This part closes a pipe crawler's sealed hull and carries the pivot of its camera lift. Datum: the hull's rim face, on the centreline midway between the axles; y runs to the tail.

The rim is 76 mm wide, from y = -100 to 244. Its opening is 59 wide, and the rim holds the seal cord. A 10 mm lift shaft crosses at y = -57, 10 above the rim. On it a toothed sector, 10 wide, swings 55 degrees and reaches down into the hull, 33.5 from the shaft's axis; its hub has 9.5 radius. Links run at x = 11.25 to 21.5 on both sides. Their 5 mm end pins slide from y = 128 to 49 at shaft height as the lift rises. The folded lift hides the rim ahead of y = 108. At y = ±74, axle flanges 48 across stand against the hull's sides, 5 above the rim.

Pressure is 1 bar from inside; the lift may pull up with 180 N. We need 60 a year.

The shaft has to turn in a wall that holds pressure, so plate and pivot tower are milled as one piece of 6061-T6, with no joint to leak. The plate is 3 mm thick: 1 bar lifts it off the rim, so it spans the 69 mm between the side screws and bears about 40 MPa, well below the alloy's yield.

The tower is 22 wide. A blind pocket, 10.4 wide, takes the sector from below under a 1.5 mm roof, and leaves 5.8 mm walls. Each has a 13 mm bore for a bush. The pocket's mouth widens to 15.

Two rails stand just outside the links, with 5.2 mm slots for the sliding pins. The slots' front ends stop the lift at the top.

Under the folded lift no screw can be reached from above. Ten M2.5 holes there take screws that come up through the hull, and six countersunk ones further back go in from above. All lie outside the seal. The edge is relieved 0.5 mm at each axle flange, so the lid drops between them.

CAD program (FreeCAD, mm):

```python
"""Lid. z = 0 is at axle height, 19 below the hull's rim; x and y are as in the brief."""

import math
import FreeCAD as App
import Part
from FreeCAD import Vector

AXLE_Y = 74
HULL_X = 38
HULL_FRONT = -100
HULL_TOP = 19
LID_TOP = 22
HULL_REAR = 244
LID_SCREW_X = 34.6
LID_RELIEF, LID_RELIEF_R = 0.5, 10  # the lid drops between the flanges of the axle carriers with play
LID_SCREWS = [(s * x, y) for x, y in ((LID_SCREW_X, 150), (LID_SCREW_X, 200), (12, 240)) for s in (-1, 1)]
BELLY_SCREWS = [(s * 6.5, -96.6) for s in (-1, 1)] + [(s * LID_SCREW_X, y) for y in (-50, -2, 46, 100) for s in (-1, 1)]
CARRIER_D = 48
PIVOT_Y = -57
PIVOT_Z = 29
LINK_L = 185
LINK_T = 5
LINK_GAP = 0.25
LIFT_ANGLE = 55
TOWER_X = 11
TOWER_HALF = 17
TOWER_TOP = 40.5
TOWER_BORE = 13
TOWER_MOUTH = HULL_TOP + 2
INNER_X = TOWER_X + LINK_GAP
OUTER_X = INNER_X + LINK_T + LINK_GAP
RAIL_X = OUTER_X + LINK_T + LINK_GAP
SLIDE_END = PIVOT_Y + LINK_L
SLIDE_START = PIVOT_Y + LINK_L * math.cos(math.radians(LIFT_ANGLE))
RAIL_FRONT, RAIL_TOP = 42, 35
SECTOR_FACE = 10
DECK_X = 27
FRAME_REAR = 135
CLEARANCE = {1.6: 1.8, 2: 2.4, 2.5: 2.9, 3: 3.4, 4: 4.5, 5: 5.5, 6: 6.6}
X = Vector(1, 0, 0)
Z = Vector(0, 0, 1)
SIDES = (-1, 1)
CORNERS = [(-1, -1), (1, -1), (-1, 1), (1, 1)]


def block(x0, x1, y0, y1, z0, z1, r=0):
    """A box; r is the radius of its upright edges."""
    box = Part.makeBox(abs(x1 - x0), abs(y1 - y0), abs(z1 - z0), Vector(min(x0, x1), min(y0, y1), min(z0, z1)))
    if r:
        upright = [e for e in box.Edges if e.BoundBox.XLength < 0.01 and e.BoundBox.YLength < 0.01]
        box = box.makeFillet(r, upright)
    return box


def stadium(a, b, r, run):
    """A slot with its end arcs centred on a and b, extruded along run."""
    along = (b - a).normalize()
    side = Vector(run).normalize().cross(along) * r
    tip = along * r
    wire = Part.Wire([
        Part.LineSegment(a - side, b - side).toShape(),
        Part.Arc(b - side, b + tip, b + side).toShape(),
        Part.LineSegment(b + side, a + side).toShape(),
        Part.Arc(a + side, a - tip, a - side).toShape(),
    ])
    return Part.Face(wire).extrude(run)


def drilled(part, places, d, deep):
    """Each place is a point on the surface and the way out of it."""
    return part.cut([Part.makeCylinder(d / 2, deep, point, way * -1) for point, way in places])


def seat(part, places, d, deep, lead=0.4):
    """A bore with a lead-in."""
    part = drilled(part, places, d, deep)
    return part.cut([Part.makeCone(d / 2 + lead, d / 2, lead, point, way * -1) for point, way in places])


def sunk(part, places, d, deep):
    """A clearance hole for an ISO 10642 head."""
    return seat(part, places, CLEARANCE[d], deep, 1.12 * d - CLEARANCE[d] / 2)


lid = block(-HULL_X, HULL_X, HULL_FRONT, HULL_REAR, HULL_TOP, LID_TOP, 5)
reliefs = []
for sx, sy in CORNERS:
    middle = Vector(sx * (HULL_X - LID_RELIEF + LID_RELIEF_R), sy * AXLE_Y, HULL_TOP)
    reach = Vector(0, CARRIER_D / 2 - LID_RELIEF_R, 0)
    reliefs.append(stadium(middle - reach, middle + reach, LID_RELIEF_R, Z * (LID_TOP - HULL_TOP)))
lid = lid.cut(reliefs)

tower = block(-TOWER_X, TOWER_X, PIVOT_Y - TOWER_HALF, PIVOT_Y + TOWER_HALF, LID_TOP, TOWER_TOP, 3)
rails = [block(s * RAIL_X, s * (DECK_X - LINK_GAP), RAIL_FRONT, FRAME_REAR - 1, LID_TOP, RAIL_TOP) for s in SIDES]
lid = lid.multiFuse([tower] + rails).removeSplitter()

slide_slot = stadium(Vector(-DECK_X, SLIDE_START, PIVOT_Z), Vector(-DECK_X, SLIDE_END, PIVOT_Z), 5.2 / 2, X * (2 * DECK_X))
lid = lid.cut(slide_slot)

for play, top in ((0.2, TOWER_TOP - 1.5), (2.5, TOWER_MOUTH)):  # the sector's pocket, and a wider mouth whose corners clear its waist
    lid = lid.cut(block(-SECTOR_FACE / 2 - play, SECTOR_FACE / 2 + play, PIVOT_Y - TOWER_HALF + 1.8, PIVOT_Y + TOWER_HALF - 1.8, HULL_TOP, top, 2.6))

lid = seat(lid, [(Vector(s * TOWER_X, PIVOT_Y, PIVOT_Z), X * s) for s in SIDES], TOWER_BORE, TOWER_X, 0.3)
lid = sunk(lid, [(Vector(x, y, LID_TOP), Z) for x, y in LID_SCREWS], 2.5, LID_TOP - HULL_TOP)
lid = drilled(lid, [(Vector(x, y, LID_TOP), Z) for x, y in BELLY_SCREWS], 2.5, LID_TOP - HULL_TOP)

result = lid
Part.show(result)
```
